Electricians change a transformer's voltage taps through a hatch in the roof of its flameproof tank. This part is the fixed half of the hatch joint, on top of a square neck.

Datum: the neck's centre. The neck is 200 mm square outside with 18 mm corners, and 176 mm square inside with 6 mm corners; keep that opening clear. The lid is 300 mm square and flat. Its twelve M12 bolts stand four to a side, 87 mm apart, on a square of 261 mm, and reach 17 mm below the joint face. They are undone underground, so there can be no loose nuts.

The joint is bare metal, at least 25 mm long and with a gap of at most 0.5 mm. An O-ring of 5.3 mm cord and 250 mm bore lies inside it against dust and water (IP54). The water test is at 1.5 MPa, which lifts the lid with about 65 kN. Quantity: 300 a year.

The flange has to stay flat after it is welded to the neck, because its top face is the flame joint. So I laser cut the blank from S355 plate, weld it on, relieve the stresses, and only then face it to 20 mm, mill the groove and tap the holes.

It is 300 mm square like the lid, with the neck's 176 mm opening. The O-ring groove is 7 mm wide and 4 mm deep, which squeezes the cord by a quarter. It runs on a 208 mm square with 22 mm corners, so 42.5 mm of bare face remains from groove to edge, against the 25 mm asked.

The bolt threads go right through. They stand outside the neck, so they open to the air and not into the tank, and 20 mm of plate takes the bolts' 17 mm.

Each bolt holds 65 / 12 = 5.4 kN of thrust. The weakest section is under the groove, 16 mm thick and 30 mm from the bolts: 5,400 × 30 / (87 × 16² / 6) = 44 MPa.

CAD program (CadQuery, mm):

```python
"""Hatch flange."""

import cadquery as cq

HATCH_W = 300
HATCH_FLANGE_T = 20
HATCH_PITCH = 87
NECK_W = 200
NECK_T = 12
NECK_R = 18
LID_R = 6
CORD_GROOVE_W = 7
CORD_GROOVE_DEEP = 4
CORD_R = 22
HATCH_CORD_W = 208
NECK_BORE = NECK_W - 2 * NECK_T


def border(nx, ny, width, height):
    """Evenly spaced points round a rectangle."""
    return [(width * (i / (nx - 1) - 0.5), height * (j / (ny - 1) - 0.5)) for i in range(nx) for j in range(ny) if i in (0, nx - 1) or j in (0, ny - 1)]


HATCH_HOLES = border(4, 4, 3 * HATCH_PITCH, 3 * HATCH_PITCH)


def rounded_block(width, height, corner, thickness, z=0):
    return (
        cq.Workplane("XY", origin=(0, 0, z))
        .rect(width, height)
        .extrude(thickness)
        .edges("|Z")
        .fillet(corner)
    )


def hatch_cord_block(out):
    width = HATCH_CORD_W + 2 * out
    return rounded_block(width, width, CORD_R + out, CORD_GROOVE_DEEP, HATCH_FLANGE_T - CORD_GROOVE_DEEP)


def cord_groove():
    """What is milled out of a flange for its seal."""
    return hatch_cord_block(CORD_GROOVE_W / 2).cut(hatch_cord_block(-CORD_GROOVE_W / 2))


neck_opening = rounded_block(NECK_BORE, NECK_BORE, NECK_R - NECK_T, HATCH_FLANGE_T)

result = (
    rounded_block(HATCH_W, HATCH_W, LID_R, HATCH_FLANGE_T)
    .faces(">Z")
    .workplane(origin=(0, 0, HATCH_FLANGE_T))
    .pushPoints(HATCH_HOLES)
    .hole(12)  # tapped M12
    .cut(neck_opening)
    .cut(cord_groove())
)
```
